- One of two parallel bars that carry a phase, 2000 A together, through a cabinet in a row.
- Datum: the frame's left side for x; the middle plane between the two bars for y (back is positive); the bars' mid-height for z.
- The pair lies at y = -10 and +10, with a 10 mm gap.
- Cabinets repeat every 1010 mm. At each end the pair joins the next cabinet's identical pair: bar 80 x 10, four M12 on a 40 mm square (DIN 43673), centred at x = -120 and 890.
- A feeder link, 80 x 10, is bolted in the gap at x = 155 with the same hole pattern.
- Clamps 34 wide hold the sleeved bar at x = 21, 500 and 800.
- Fault: 105 kA peak, next phase 110 mm away. That pushes each bar with half of 20 N/mm, along y.
- Indoors, -5 to +40 °C, no fans.
- 1200 a year.

Each bar carries 1000 A through 80 x 10 mm, or 1.25 A/mm², which suits a cabinet without fans. Drawn copper comes in this section, so the bar is only cut to length, joggled, drilled and tinned for its bolted joints.

Every cabinet's bars lie in the same planes, so straight ones would meet end to end. The left end is therefore set forward by 10 mm, the bar's own thickness. The two pairs then interleave and touch on three faces. The joggle's bend begins 2 mm beyond the end of the neighbour's bar, which leaves the full 80 mm lap flat.

Twelve holes of 13.5 form three equal squares: one at each end, 1010 apart, and one for the feeder link.

The longest clear span between clamps is 445 mm. The next phase's push alone bends it with (10 x 445² / 12) / (80 x 10² / 6) = 124 MPa, at the clamps' edges, where there are no holes.

The pair's two bars also pull each other together. With 52.5 kA in each, 20 mm apart, thin wires would feel 27.6 N/mm; bars 80 mm high feel about half of that, 13.4 N/mm. The feeder link keeps them apart up to x = 195, so the pull bends the 288 mm from there to the clamp at 500, and adds (13.4 x 288² / 12) / (80 x 10² / 6) = 69 MPa at that clamp's edge. Together that is 193 MPa. Soft copper yields at 120 MPa or less, so the bar must be ordered half-hard (R250), which yields at 200 MPa or more.

The part in CadQuery (millimetres):

```python
"""Main bar L1. Here y = 0 is the bar's own middle, right of the joggle; the pair's two copies stand at y = -10 and +10."""

from math import atan2, tan
import cadquery as cq

M12_CLEAR = 13.5
SECTION_GAP = 10
BAR_W = 80
BAR_T = 10
BAR_BEND = 15
BAR_EDGE = 1
BAR_X = (-160, 920 + SECTION_GAP)
JOGGLE_X = (-74, -48)
JOINT = 40  # bar end 80: four holes of 13.5 on a square, 20 and 60 from the end
DROP_X = 220
DROP_PITCH = 110
LINK_OFF = 45
BOTH = (-1, 1)


def square(u, v, pitch=JOINT):
    return [(u + a * pitch / 2, v + b * pitch / 2) for a in BOTH for b in BOTH]


def drawn_bar():
    """Drawn copper with round edges, astride the plane in which it is bent."""
    half = BAR_T / 2
    mitre = half * tan(atan2(BAR_T, JOGGLE_X[1] - JOGGLE_X[0]) / 2)
    left = [(JOGGLE_X[0] - mitre, -BAR_T + half), (JOGGLE_X[1] - mitre, half)]
    right = [(JOGGLE_X[0] + mitre, -BAR_T - half), (JOGGLE_X[1] + mitre, -half)]

    def bends(a, b):
        return cq.selectors.NearestToPointSelector((*a, 0)) + cq.selectors.NearestToPointSelector((*b, 0))

    return (
        cq.Workplane("XY")
        .polyline([
            (BAR_X[0], -BAR_T - half), *right, (BAR_X[1], -half),
            (BAR_X[1], half), *left[::-1], (BAR_X[0], -BAR_T + half),
        ])
        .close()
        .extrude(BAR_W / 2, both=True)
        .edges(bends(left[0], right[1])).fillet(BAR_BEND)
        .edges(bends(left[1], right[0])).fillet(BAR_BEND + BAR_T)
        .faces("|Z").edges("not |Y").fillet(BAR_EDGE)
    )


def link_x(phase):
    return DROP_X + (phase - 1) * DROP_PITCH + LINK_OFF


holes = square(link_x(0), 0)

drills = (
    cq.Workplane("XZ")
    .pushPoints(square(BAR_X[0] + JOINT, 0) + square(BAR_X[1] - JOINT, 0) + holes)
    .circle(M12_CLEAR / 2)
    .extrude(2 * BAR_T, both=True)
)

result = drawn_bar().cut(drills)
```
